This part anchors the rear end of a robot arm's balancing cylinder to a fixed pivot pin.

- Datum: the pivot axis and the bearing's mid-plane.
- It houses a spherical roller bearing, 40 × 80 × 23 mm.
- The cylinder's end cap, S355 steel and 102 mm across, has its flat face 72 mm from the pivot axis.
- On the inner side the column's face stands 30 mm from the mid-plane. A 50 mm spacer on the pin comes through from there.
- On the outer side a retaining ring with an 8 mm flange goes on with four M6 × 20 screws on a 104 mm circle. Its nose reaches the bearing.
- Load: a 30 kN pull toward the cylinder, varying with every swing of the arm.
- Dusty, washed down; 200 a year.

A varying 30 kN pull goes from a bearing into a steel cap, so I want a solid eye that can be welded. S355 flat bar, 44 mm thick, milled in two set-ups, does that without a forging die.

The bearing drops in from the outer side to a floor 33.5 mm deep, which centres its 23 mm width. The floor keeps a 70 mm opening, so the 50 mm spacer passes. The seat is 79.98 mm for a light press. A weld 32 mm from its edge can pull it out of round by more than the 0.02 mm of the press. So the eye goes to welding with a bore of only 78 mm, 33 mm deep, and the program builds it in that state. Once it is on the cap, a third set-up bores the seat to 79.98 mm, 33.5 mm deep, with a 0.5 mm lead-in for the bearing.

The outside radius is 70 mm. Beside the finished bore that leaves about 2,750 mm², or 11 MPa. It also leaves metal on both sides of the four M6 threads. Straight flanks narrow the eye to 62 mm at the cap, inside its 102 mm face, which leaves a ledge for the weld. At 22 mm from the mid-plane, the inner face clears the column by 8 mm.

The part in CadQuery (millimetres):

```python
"""Balancer eye, as milled for welding."""

import math
import cadquery as cq


def spaced(count, first=0.0):
    return tuple(first + 360 * k / count for k in range(count))


LEAD_IN = 0.5
THREAD_PITCH = {3: 0.5, 4: 0.7, 5: 0.8, 6: 1.0, 8: 1.25, 10: 1.5, 12: 1.75, 14: 1.5, 16: 2.0, 18: 1.0, 22: 1.5, 24: 3.0, 42: 1.5, 70: 2.0}  # 14, 18, 22, 42 and 70 are fine
TAP_DRILL = {3: 2.5, 4: 3.3, 5: 4.2, 6: 5.0, 8: 6.8, 10: 8.5, 12: 10.2, 14: 12.5, 16: 14.0, 18: 17.0, 22: 20.5, 24: 21.0, 42: 40.5}
BALANCER_EYE = (70, 44, 72)


def polar(radius, angle):
    return radius * math.cos(math.radians(angle)), radius * math.sin(math.radians(angle))


def seats(z, steps):
    """A stepped seat of (diameter, depth) under the height z, each step with its lead-in."""
    profile, top = [(0, 0)], 0
    for d, depth in steps:
        profile += [(d / 2 + LEAD_IN, -top), (d / 2, -top - LEAD_IN), (d / 2, -depth)]
        top = depth
    profile.append((0, -top))
    return cq.Workplane("XZ", origin=(0, 0, z)).polyline(profile).close().revolve(360, (0, 0), (0, 1))


def tapped(z, ring, grip):
    """Blind threads under the height z, for a ring of screws that clamp so thick a piece."""
    m, length, pcd, angles = ring
    pitch, d = THREAD_PITCH[m], TAP_DRILL[m]
    thread = math.ceil(length - grip + 1.5 * pitch)
    depth = thread + 2 * pitch
    profile = [(0, 1), (m / 2, 1), (m / 2, -thread), (d / 2, -thread), (d / 2, -depth), (0, -depth - 0.3 * d)]
    hole = cq.Workplane("XZ").polyline(profile).close().revolve(360, (0, 0), (0, 1)).val()
    return (
        cq.Workplane("XY", origin=(0, 0, z))
        .pushPoints([polar(pcd / 2, a) for a in angles])
        .eachpoint(lambda loc: hole.moved(loc), useLocalCoordinates=True)
    )


EYE_ROUGH = [(78, 33), (70, BALANCER_EYE[1] + 1)]  # milled before welding, with stock on the seat's wall and floor
PIVOT_SCREWS = (6, 20, 104, spaced(4, 45))  # thread, length, pitch circle and angles
PIVOT_COVER_T = 8

radius, width, reach = BALANCER_EYE
x, y = polar(radius, 55)

eye = (
    cq.Workplane("XY", origin=(0, 0, -width / 2))
    .moveTo(x, y)
    .threePointArc((-radius, 0), (x, -y))
    .lineTo(reach, -31)
    .lineTo(reach, 31)
    .close()
    .extrude(width)
    .cut(seats(width / 2, EYE_ROUGH))
    .cut(tapped(width / 2, PIVOT_SCREWS, PIVOT_COVER_T))
)

result = eye
```
